This upright is both end post and air cylinder of a gate valve's drive, 173 mm tall between a bottom plate and a top block, in a room 67 mm across and 90 mm along the valve. From its foot, x from mid-width and y outward, a 40 mm piston, its seal 41 mm wide when free, sweeps heights 94 to 172 at (-5, 0) on 0.6 MPa; its rod leaves through a gland with an 18 mm shank, 6 mm long, to a rod end, x = -13 to 5 and y = -34.5 to 7.5, that sweeps 1 to 86 and meets a pin from the inner side. M6 screws hold the top block at (±23, ±28.5), and the inner face, y = -35, carries a steel guide plate on M5 screws at x = ±24, heights 111 and 146; a lock pin stepped 30, 18 and 6 mm slides along x at y = -2, height 22.6, and valves the closing air; a cap of 46 x 33 x 2 mm closes its bore at x = 26, on M3 screws at y = -20 and 16. The bottom plate, on M4 at (24, -28) and M5 at (±22, 19), brings closing air at (22, -6) and opening air at (16, -19), and takes closing air on to the second cylinder at (10.5, 7), all through 10 x 1.5 mm O-rings let into the foot at (20, -6), (13.5, -19) and (13.5, 7). Dowels of 6 mm at (-12, ±28.5) place the top block, and of 8 mm at x = 14, height 163, and x = -22, height 96, the guide plate; a 10 mm pivot pin reaches 1.5 mm into the inner face at x = -5 and sweeps heights 95 to 162; covers lie on both faces, x = ±30, on M3 screws at y = 26, height 99; 117 °C, 300 a year.

Post, cylinder and air ways are one piece of 6061-T6, milled, bored and hard-coated 0.04 mm thick against wear, so no tubes run outside it. The coat closes a drawn bore by 0.04 mm, so threads, dowel holes and the gland's seat are masked and stay bare.

The 40 mm bore is open at the top and 80 mm deep, which gives the piston 1 mm to spare at each end. Its thinnest outer wall is 5 mm, where 0.6 MPa makes only 0.6 x 20/5 = 2.4 MPa. A 30° lead-in opens the mouth to 41.2 mm, so the 41 mm seal enters without being cut. The 6 mm floor takes the gland on the same axis.

Below the floor, a bay open to the inner side, one face and the foot lets rod end and pin travel. A 24 mm leg remains beside it, with the stepped bore of the lock pin.

Closing air enters the lock's 30 mm step from the foot. A 3.3 mm hole leads from the 18 mm step to the cylinder's floor, and another takes opening air to the top, 2.4 mm clear of the bore.

The part in CadQuery (millimetres):

```python
"""Front column. z rises from the foot. The tables count y outward, but side = -1 turns it round: the solid's inner face is y = +35."""

import cadquery as cq
from math import radians, sqrt, tan

DRIVE_W = 60
TOP_T = 16
COLUMN_H = 173
BASE_T = 7.5
WAIST_H, WAIST_STEP, WAIST_ANGLE = 87, 7, 30
WAIST_RISE = WAIST_STEP * tan(radians(WAIST_ANGLE))
FOOT_X = 22
FOOT_Y = 137
Z_BASE = 23.5
Z_COLUMN = Z_BASE + BASE_T
Z_TOP = Z_COLUMN + COLUMN_H
Z_HOUSING = Z_TOP + TOP_T
COVER_SCREWS = {"top": [(140, Z_HOUSING - 9), (65, Z_HOUSING - 15)], "column": [(144, Z_HOUSING - 90)], "base": [(65, Z_COLUMN - 3)]}  # y, z
STROKE = 67
TOGGLE_THROW = 2
LINK_L = 24
X_DRIVE, Z_KNEE, PIVOT_H = -5, 108, 80
X_KNEE = X_DRIVE + LINK_L
THRUST_T = 18
GUIDE_Y = 71
GUIDE_T = 12
OVERRUN = 0.5
KNEE_H = Z_KNEE - Z_COLUMN
BEND = (X_KNEE - TOGGLE_THROW, KNEE_H - TOGGLE_THROW * (LINK_L - TOGGLE_THROW / 2) / PIVOT_H)  # a joint of the drive's toggle at the end of its throw; it sets the length of the pivot pin's groove
CLAMP = sqrt(LINK_L ** 2 - (LINK_L - TOGGLE_THROW) ** 2) + KNEE_H - BEND[1]
LIFT = STROKE - CLAMP
TRACK_L = round(LIFT + OVERRUN, 1)
COLUMN_L, BORE_D, BORE_FLOOR, LEAD_IN, GLAND_LEAD_IN, LEAD_ANGLE = 70, 40, 93, 1, 0.8, 30
Y_COLUMN = GUIDE_Y + GUIDE_T
Y_BORE = Y_COLUMN + COLUMN_L / 2
BAY_X, BAY_Y, BAY_R = 6, 14, 6.5
PIN_WAY_W, PIN_WAY_T, PIN_WAY_H = 11, 2, KNEE_H + PIVOT_H - TRACK_L / 2  # each pivot pin reaches through its outer washer into a groove of the column
GLAND_D = 18
GLAND_SHANK = BORE_FLOOR - WAIST_H
AIR_D, DRILL_POINT, SHUT_GALLERY_X, OPEN_GALLERY_X = 3.3, 1, 10.5, 16
SHUT_RISER = (12, 5)
OPEN_RISER = (12, -17)
FEED = (17.5, -6)
GALLERY_ENDS = [(SHUT_GALLERY_X, SHUT_RISER[1] + 2), (OPEN_GALLERY_X, OPEN_RISER[1] - 2)]
AIR_SEALS, AIR_SEAL_SEAT = [*((13.5, y) for _, y in GALLERY_ENDS), (20, FEED[1])], (13, 1.15)
LOCK_D, SPOOL_D, NOSE_D, LOCK_TIP_X, LOCK_FLOOR_X, LOCK_STEP_X = 30, 18, 6, 3, 12.5, 18
LOCK_L = 19.5
LOCK_STROKE = 3.5
LOCK_LEAD_IN = 0.5
RISER_OFF = 7
FEED_SHORT = 11
CATCH_PLAY = 0.6
CATCH = (THRUST_T + NOSE_D) / 2 + CATCH_PLAY
LOCKS = {-1: (SHUT_RISER[1] - RISER_OFF, Z_KNEE - STROKE + CATCH), 1: (OPEN_RISER[1] + RISER_OFF, Z_KNEE - CATCH)}
CAP_W = 33
CAP_L = 46
CAP_PITCH = 36
CAP_X = LOCK_TIP_X + LOCK_L + LOCK_STROKE
CAP_ROOM = (CAP_L + 1, CAP_W + 1)
PRESS = 0.03
SLIP = 0.02
DOWEL_D = 6
DOWEL_IN = 11
GUIDE_DOWEL_D = 8
GUIDE_DOWEL_IN = 12
PITCH = {3: 0.5, 4: 0.7, 5: 0.8, 6: 1, 8: 1.25, 12: 1}
SIDES = (-1, 1)
X, Y, Z = cq.Vector(1, 0, 0), cq.Vector(0, 1, 0), cq.Vector(0, 0, 1)


def both(*sizes):
    return [side * size for size in sizes for side in SIDES]


def pilot(kind, d, depth):
    """Diameter and depth of the drilled hole under a thread or a reamed seat."""
    if kind == "tap":
        return round(d - PITCH[d], 1), depth + 1.6 * PITCH[d]
    return (round(d) - 0.2, depth + 0.6) if kind == "ream" else (d, depth)


COLUMN_SCREWS, COLUMN_DOWELS = [(x, y) for x in both(23) for y in both(28.5)], [(-12, y) for y in both(28.5)]
BASE_SCREWS, FEET = [(24, -28)], [(x, FOOT_Y - Y_BORE) for x in both(FOOT_X)]
GUIDE_SCREWS, GUIDE_DOWELS = [(x, z) for x in both(24) for z in (111, 146)], [(14, 163), (-22, 96)]  # x, height; the dowels take the guide plate's side load


def lock_spot(side):
    return side * LOCKS[side][0], LOCKS[side][1] - Z_COLUMN


def column_holes(side):
    """Rows of kind, spots, way, d, depth, through, lead_in."""
    def placed(spots, z):
        return [(x, side * y, z) for x, y in spots]

    def inner(spots):
        return [(x, -side * COLUMN_L / 2, z) for x, z in spots]

    lock = lock_spot(side)
    return [
        ("tap", placed(COLUMN_SCREWS, COLUMN_H), -Z, 6, 13),
        ("ream", placed(COLUMN_DOWELS, COLUMN_H), -Z, DOWEL_D + SLIP, DOWEL_IN),
        ("tap", inner(GUIDE_SCREWS), Y * side, 5, 10),
        ("ream", inner(GUIDE_DOWELS), Y * side, GUIDE_DOWEL_D - PRESS, GUIDE_DOWEL_IN),
        ("tap", placed(BASE_SCREWS, 0), Z, 4, 11),
        ("tap", placed(FEET, 0), Z, 5, 10),
        ("flat", placed(AIR_SEALS, 0), Z, *AIR_SEAL_SEAT),
        ("tap", [(CAP_X, lock[0] + y, lock[1]) for y in both(CAP_PITCH / 2)], -X, 3, 7),
        ("bore", [(CAP_X, *lock)], -X, LOCK_D, CAP_X - LOCK_STEP_X, False, LOCK_LEAD_IN),
        ("bore", [(LOCK_STEP_X, *lock)], -X, SPOOL_D, LOCK_STEP_X - LOCK_FLOOR_X, False, LOCK_LEAD_IN),
        ("ream", [(LOCK_FLOOR_X, *lock)], -X, NOSE_D, LOCK_FLOOR_X - BAY_X, True, LOCK_LEAD_IN),
        *[("tap", [(face * DRIVE_W / 2, side * (y - Y_BORE), z - Z_COLUMN) for y, z in COVER_SCREWS["column"]], X * -face, 3, 7) for face in SIDES]]


def risers(side):
    return [("drill", [(x, side * y, 0)], Z, AIR_D, depth, through) for (x, y), depth, through in (
        (SHUT_RISER, BORE_FLOOR, True), (OPEN_RISER, COLUMN_H, True), (FEED, lock_spot(side)[1] - FEED_SHORT, False))]


def flared(d, lead_in):
    return d / 2 + lead_in * tan(radians(LEAD_ANGLE))


def sink(body, kind, spots, way, d, depth, through=False, lead_in=0):
    """Cuts a row of holes into the body."""
    sizes = {(d, depth)} if through else {(d, depth), pilot(kind, d, depth)}
    for spot in spots:
        for size, length in sorted(sizes):
            body = body.cut(cq.Solid.makeCylinder(size / 2, length, cq.Vector(*spot), way))
        if lead_in:
            body = body.cut(cq.Solid.makeCone(flared(d, lead_in), d / 2, lead_in, cq.Vector(*spot), way))
    return body


side = -1

half, leg = COLUMN_L / 2, COLUMN_L / 2 - WAIST_STEP
outline = [(-half, 0), (leg, 0), (leg, WAIST_H), (half, WAIST_H + WAIST_RISE), (half, COLUMN_H), (-half, COLUMN_H)]
part = cq.Workplane("YZ").polyline([(side * y, z) for y, z in outline]).close().extrude(DRIVE_W / 2, both=True)

bay = (
    cq.Workplane("YZ", origin=(BAY_X, -side * (COLUMN_L - BAY_Y) / 2, 0))
    .rect(COLUMN_L + BAY_Y, 2 * WAIST_H)
    .extrude(-DRIVE_W)
    .edges("|X")
    .fillet(BAY_R)
)
part = part.cut(bay)

part = (
    part.faces(">Z").workplane(origin=(X_DRIVE, 0, COLUMN_H))
    .cskHole(BORE_D, 2 * flared(BORE_D, LEAD_IN), 2 * LEAD_ANGLE, COLUMN_H - BORE_FLOOR)
    .faces(">Z").workplane(offset=BORE_FLOOR - COLUMN_H, origin=(X_DRIVE, 0, COLUMN_H))
    .cskHole(GLAND_D, 2 * flared(GLAND_D, GLAND_LEAD_IN), 2 * LEAD_ANGLE, GLAND_SHANK + 1)
)

pin_way = (
    cq.Workplane("XZ", origin=(X_DRIVE, -side * half, PIN_WAY_H))
    .slot2D(TRACK_L + PIN_WAY_W, PIN_WAY_W, 90)
    .extrude(PIN_WAY_T, both=True)
)
cap_room = cq.Workplane("YZ", origin=(CAP_X, *lock_spot(side))).slot2D(*CAP_ROOM).extrude(DRIVE_W)
part = part.cut(pin_way).cut(cap_room)

for row in column_holes(side) + risers(side):
    part = sink(part, *row)
feed_end = cq.Vector(FEED[0], side * FEED[1], lock_spot(side)[1] - FEED_SHORT)
part = part.cut(cq.Solid.makeCone(AIR_D / 2, 0, DRILL_POINT, feed_end, Z))

result = part
```
